A rubber track is tensioned by an idler in a sliding fork, and this piece closes the fork's slideway at the sides and top. Taking the idler's axle height and the front face of the welded end plate as datums, the fork is 70 mm wide and 40 high, its floor is a welded stand 102 mm wide, 20.1 mm below the axle, which reaches 115 mm ahead of the end plate, and the idler, 102 mm across and 24 wide with a hub 64 across and 50 wide, has its axle 200 mm ahead of the end plate and can slide 40 mm back. The track's pull presses the fork down ahead of its floor, so its tail lifts against this piece with up to 3.7 kN; the track's guide horns pass 42 mm above the axle, mud gets everywhere, and 300 are needed a year.

One folded channel gives both sides and the roof, and its open edges weld straight to the stand, except for the front 20 mm, which overhang it. I use 4 mm S235, laser-cut and folded. The fork's arms run close to the side walls, so their lift goes into the walls as tension and hardly bends the roof.

Inside, the channel is 71.8 mm wide, 0.9 mm clear each side. The roof stands 2.4 mm over the fork. The arms have square corners and the bends a 4 mm inside radius, and these gaps leave 0.5 mm there.

The channel is 135 mm long, and its top is 26.4 mm above the axle, below the horns. The idler is taller than that, so the roof has a notch 30 mm wide and 34 deep at the front. With the fork fully back, about 13 mm remains behind the rim. The hub is wider than the notch, but it then still stays 1.6 mm clear of the roof's front edge.

CAD program (CadQuery, mm):

```python
"""Tensioner guide.

y runs to the rear, with the end plate's front face at y = 165; z runs up from the ground, with the idler's axle at z = 255.
"""

import cadquery as cq

PLATE = 8
IDLER_Z = 255
FORK_GAP = 54
FORK_H = 40
FORK_SIDE_PLAY, FORK_TOP_PLAY = 0.9, 2.4  # which leave 0.5 in the bends of the guide
GUIDE_T = 4
GUIDE_Y0 = 30
GUIDE_Y1 = 165
IDLER_NOTCH_W, IDLER_NOTCH_Y = 30, 64
GUIDE_W = FORK_GAP + 2 * (PLATE + FORK_SIDE_PLAY + GUIDE_T)
GUIDE_FLOOR = IDLER_Z - FORK_H / 2 - 0.1
GUIDE_TOP = IDLER_Z + FORK_H / 2 + FORK_TOP_PLAY + GUIDE_T


def rounded_block(width, top, radius):
    """A block along the guide, from its foot up to top, with its two upper edges rounded."""
    return (
        cq.Workplane("XZ", origin=(0, GUIDE_Y1, GUIDE_FLOOR))
        .rect(width, 2 * (top - GUIDE_FLOOR))
        .extrude(GUIDE_Y1 - GUIDE_Y0)
        .edges("|Y and >Z")
        .fillet(radius)
        .intersect(
            cq.Workplane("XY", origin=(0, (GUIDE_Y0 + GUIDE_Y1) / 2, GUIDE_FLOOR))
            .box(2 * width, 2 * (GUIDE_Y1 - GUIDE_Y0), 2 * (top - GUIDE_FLOOR), centered=(True, True, False))
        )
    )


# the inside radius of the bends is one thickness
channel = rounded_block(GUIDE_W, GUIDE_TOP, 2 * GUIDE_T).cut(
    rounded_block(GUIDE_W - 2 * GUIDE_T, GUIDE_TOP - GUIDE_T, GUIDE_T)
)

notch = (
    cq.Workplane("XY", origin=(0, GUIDE_Y0, GUIDE_TOP))
    .rect(IDLER_NOTCH_W, 2 * (IDLER_NOTCH_Y - GUIDE_Y0))
    .extrude(-GUIDE_T)
    .edges("|Z")
    .fillet(5)
)

result = channel.cut(notch)
```
